A small camera housing tilts in a drone's nose; this is its rear half. Take x along the tilt axis, z along the lens and y up. At z = 0 it meets the front half, an oval of 16.8 × 12.4 mm with 5.6 mm corners and 1 mm walls. The camera's board begins at z = 1, and its 6 mm flex leaves rearward at y = -3.7. Two cheeks, from x = ±9.2 to ±10.7, have slots 4.65 mm wide for O-rings of 3 × 1 mm, which should carry the housing and hold it at any tilt. A rib 1.63 mm behind the axis, from 10.5 mm above it upward, must stop it when level; a lip 8.8 mm ahead of the axis, 5 to 11 mm above it, must stop it at 45° down. Lamps above must not glare out past it. Yearly need: 100,000.

I make it a cup of ABS, 5 mm deep with 1 mm walls, to be cemented to the front. Each half carries half of two 3.8 mm pegs, so both draw straight from the mould. A groove of 3.05 mm in each peg takes the O-ring. The slot leaves (4.65 - 3.05) / 2 = 0.8 mm for a 1 mm cord, and that squeeze gives the friction.

One finger serves both stops. It is 8.8 / sin 45° = 12.4 mm long, so its tip meets the lip at 45°, and 1.6 mm thick, so its back meets the rib at level. Beside it a baffle 17.8 mm wide fills the gap between the cheeks and shades the lamps; it ends at y = 9, below the rib.

Three small ribs stand 0.8 mm past the seam and stop short of the camera's board. They keep the front half from shifting sideways or down, but it can still rise 0.8 mm or turn, which would put the peg halves out of line; so I have a jig hold both pegs between flat jaws 3.8 mm apart, above and below, while the cement sets. Up to z = 0 each rib runs into this half's own wall. If the play that it needs in the front half went on below the seam, it would stand up to 0.09 mm clear of the wall for 1.5 mm, and so thin a blade of steel would not last in the mould. The flex's notch is open to the seam, so the flex is laid in, not threaded.

The model, in FreeCAD:

```python
"""Camera back."""

import math
import FreeCAD as App
import Part
from FreeCAD import Vector

PIVOT_Y = -66.5
TILT_MOST = 45
WALL = 1.0
RIB_DRAFT = 0.6
SHUT_DRAFT = 3  # edges of the notches in which core and cavity shut on each other
LIP_BACK = -75.3
CRADLE_X, CRADLE_THICK, PEG, PEG_END = 9.2, 1.5, 3.8, 11.6
RING_GROOVE = 3.05
RING_GROOVE_WIDTH = 1.3
RING_X = CRADLE_X + CRADLE_THICK / 2
CAMERA_WIDTH = 16.8
CAMERA_HEIGHT = 12.4
CAMERA_RADIUS = 5.6
CAMERA_BACK = 5
CAMERA_BOARD_Z, CAMERA_FACE, CAMERA_TAB, BAFFLE_TOP = 1, 1.3, 1.6, 9
FLEX_WIDTH = 6
FLEX_AT = -3.7


def tan(angle):
    return math.tan(math.radians(angle))


def sin(angle):
    return math.sin(math.radians(angle))


def rib(x0, x1, y0, y1, root, tip, draft=RIB_DRAFT):
    """A rib or slot with these sizes at its tip, that widens toward its root."""
    x0, x1, y0, y1 = min(x0, x1), max(x0, x1), min(y0, y1), max(y0, y1)
    wires = []
    for z, more in ((root, abs(tip - root) * tan(draft)), (tip, 0)):
        wires.append(Part.makePolygon([
            Vector(x0 - more, y0 - more, z),
            Vector(x1 + more, y0 - more, z),
            Vector(x1 + more, y1 + more, z),
            Vector(x0 - more, y1 + more, z),
            Vector(x0 - more, y0 - more, z),
        ]))
    return Part.makeLoft(wires, True, True)


def brick(x0, x1, y0, y1, z0, z1):
    return Part.makeBox(x1 - x0, y1 - y0, z1 - z0, Vector(x0, y0, z0))


def rounded_rectangle(width, height, radius, z):
    x, y = width / 2 - radius, height / 2 - radius
    arcs = [
        Part.makeCircle(radius, Vector(cx, cy, z), Vector(0, 0, 1), start, start + 90)
        for cx, cy, start in ((x, y, 0), (-x, y, 90), (-x, -y, 180), (x, -y, 270))
    ]
    edges = []
    for arc, following in zip(arcs, arcs[1:] + arcs[:1]):
        edges += [arc, Part.makeLine(arc.Vertexes[-1].Point, following.Vertexes[0].Point)]
    return Part.Wire(edges)


def camera_cup(depth, edge, wall=0, face=0):
    end = depth - math.copysign(face, depth)
    wires = []
    for z in (0, end):
        less = wall + abs(z) * tan(3)
        wires.append(rounded_rectangle(CAMERA_WIDTH - 2 * less, CAMERA_HEIGHT - 2 * less, CAMERA_RADIUS - less, z))
    cup = Part.makeLoft(wires, True, True)
    return cup.makeFillet(edge - wall, [e for e in cup.Edges if abs(e.CenterOfMass.z - end) < 0.01])


def half_pegs(way):
    """Each peg has a groove for the ring that carries it and gives the friction"""
    along = Vector(1, 0, 0)
    pegs = Part.makeCylinder(PEG / 2, 2 * PEG_END, Vector(-PEG_END, 0, 0), along)
    for x in (-RING_X, RING_X):
        start = Vector(x - RING_GROOVE_WIDTH / 2, 0, 0)
        ring = Part.makeCylinder(PEG, RING_GROOVE_WIDTH, start, along)
        pegs = pegs.cut(ring.cut(Part.makeCylinder(RING_GROOVE / 2, RING_GROOVE_WIDTH, start, along)))
    return pegs.common(brick(-PEG_END - 1, PEG_END + 1, -PEG, PEG, min(0, way * PEG), max(0, way * PEG)))


def flex_notch():
    """Open to the seam, so that the camera's flex is laid in, not threaded"""
    return rib(-FLEX_WIDTH / 2 - 0.3, FLEX_WIDTH / 2 + 0.3, -CAMERA_HEIGHT, FLEX_AT + 0.8, 0.1, -CAMERA_BACK - 1, SHUT_DRAFT)


floor, top = -CAMERA_BACK + WALL / 2, CAMERA_BOARD_Z - 0.2
# they keep the front half from shifting sideways or down, and stop short of the camera
ribs = rib(-0.5, 0.5, 3.2, CAMERA_HEIGHT / 2, floor, top).multiFuse(
    [rib(side * 5, side * CAMERA_WIDTH / 2, -0.5, 0.5, floor, top) for side in (-1, 1)]
)
# up to the seam they run into the wall; past it they have play in the front half
reach_x, reach_y = CAMERA_WIDTH / 2 - WALL - 0.1, CAMERA_HEIGHT / 2 - WALL - 0.1
ribs = ribs.common(camera_cup(-CAMERA_BACK, 2.4, WALL / 2, WALL / 2).fuse(rib(-reach_x, reach_x, -7, reach_y, 0, top)))

back = camera_cup(-CAMERA_BACK, 2.4).multiFuse([
    half_pegs(-1),
    brick(-5, 5, 0, (PIVOT_Y - LIP_BACK) / sin(TILT_MOST), -CAMERA_TAB, 0),  # finger that meets the lower body's lip at full tilt
    brick(-CRADLE_X + 0.3, CRADLE_X - 0.3, -3.5, BAFFLE_TOP, -CAMERA_TAB, 0),  # baffle: keeps the nose light's glare from the window
]).removeSplitter()
back = back.cut(camera_cup(-CAMERA_BACK, 2.4, WALL, CAMERA_FACE))
back = back.fuse(ribs).removeSplitter()
back = back.cut(flex_notch())

result = back.removeSplitter()
Part.show(result)
```
